Design the operator's panel for the front of a small rover, four a year. It closes a 204 x 90 mm window in an upright frame face 122 mm high. From the window's centre, the frame has M4 threads at 0 and 78 mm to either side, 53 mm above and below. The panel carries these bought parts:
a toggle switch and a stop button, both with M12 bushes, the button with a rim 14 mm across, the toggle under a guard 17 mm wide that reaches 28 mm above and 14 mm below it; an XT60 socket with a 15.9 x 8.4 mm body and M2.5 screws 25 mm apart; two USB-A sockets, 10 mm high behind the panel, with M3 screws 30 mm apart; and a battery gauge with a 49.4 x 18.4 mm body and M2 screws 57 mm apart. Plugs are pushed in with up to 50 N.

Everything here is a hole in a flat panel, so it is laser-cut from 2 mm 5052 sheet. Over the 90 mm window, 50 N bends it by about 0.13 mm, leaving the cut-outs aside. At 220 x 122 mm it laps the window by 8 mm at the sides and 16 mm above and below.

The toggle stands at the left, and the stop button 28 mm to its right. That leaves 12.5 mm between guard and button, so a finger finds the button without touching the guard. The charging socket sits above the button. The gauge fills the lower right, with the USB sockets above it, 11 mm apart so that their 10 mm bodies clear each other.

The bushes get 12.4 mm holes. The charging socket and the gauge get cut-outs 0.6 mm larger than their bodies, and each USB socket a 14 x 6 mm opening for the plug. The gauge's M2 holes are tapped in the sheet itself, which saves two nuts; 2 mm gives five turns of thread. The program draws these holes at the thread's 2 mm, so the laser must be told to cut them at 1.6 mm, or no metal is left to tap.

The model, in CadQuery:

```python
"""Switch plate, seen from the front. The origin lies 108 mm below the window's centre, on the plate's back; y points up."""

import cadquery as cq

CLEAR = {2.5: 2.9, 3: 3.4, 4: 4.5, 5: 5.5}
TOP = 169
CHIN = 47
SHEET_T = 2
FACE_MID = (TOP + CHIN) / 2
PLATE_W = 220
PLATE_SCREWS = [(x, z) for x in (-78, 0, 78) for z in (CHIN + 8, TOP - 8)]
MAIN_SWITCH, STOP_BUTTON, CHARGE, GAUGE = (-57, 99), (-29, 94), (-19, 118), (35, 90.5)
USB = [(49, 125.5), (49, 114.5)]
SWITCH_HOLE = 12.4
USB_PITCH, USB_CUT = 30, (14, 6)  # USB type A panel socket
CHARGE_PITCH, CHARGE_CUT = 25, (16.5, 9)  # XT60E-F
GAUGE_PITCH, GAUGE_CUT = 57, (50, 19)


def pair(at, pitch):
    return [(at[0] - pitch / 2, at[1]), (at[0] + pitch / 2, at[1])]


def plate_blank():
    return (
        cq.Workplane("XY")
        .moveTo(0, FACE_MID)
        .rect(PLATE_W, TOP - CHIN)
        .extrude(SHEET_T)
        .edges("|Z")
        .fillet(1)
        .pushPoints(PLATE_SCREWS)
        .circle(CLEAR[4] / 2)
        .cutBlind(SHEET_T)
    )


plate = plate_blank()
for places, diameter in (
    ([MAIN_SWITCH, STOP_BUTTON], SWITCH_HOLE),
    (pair(CHARGE, CHARGE_PITCH), CLEAR[2.5]),
    ([p for at in USB for p in pair(at, USB_PITCH)], CLEAR[3]),
    (pair(GAUGE, GAUGE_PITCH), 2),
):
    plate = plate.cut(cq.Workplane("XY").pushPoints(places).circle(diameter / 2).extrude(SHEET_T))

for places, cut in (([CHARGE], CHARGE_CUT), ([GAUGE], GAUGE_CUT), (USB, USB_CUT)):
    plate = plate.cut(
        cq.Workplane("XY").pushPoints(places).rect(*cut).extrude(SHEET_T).edges("|Z").fillet(0.5)
    )

result = plate
```
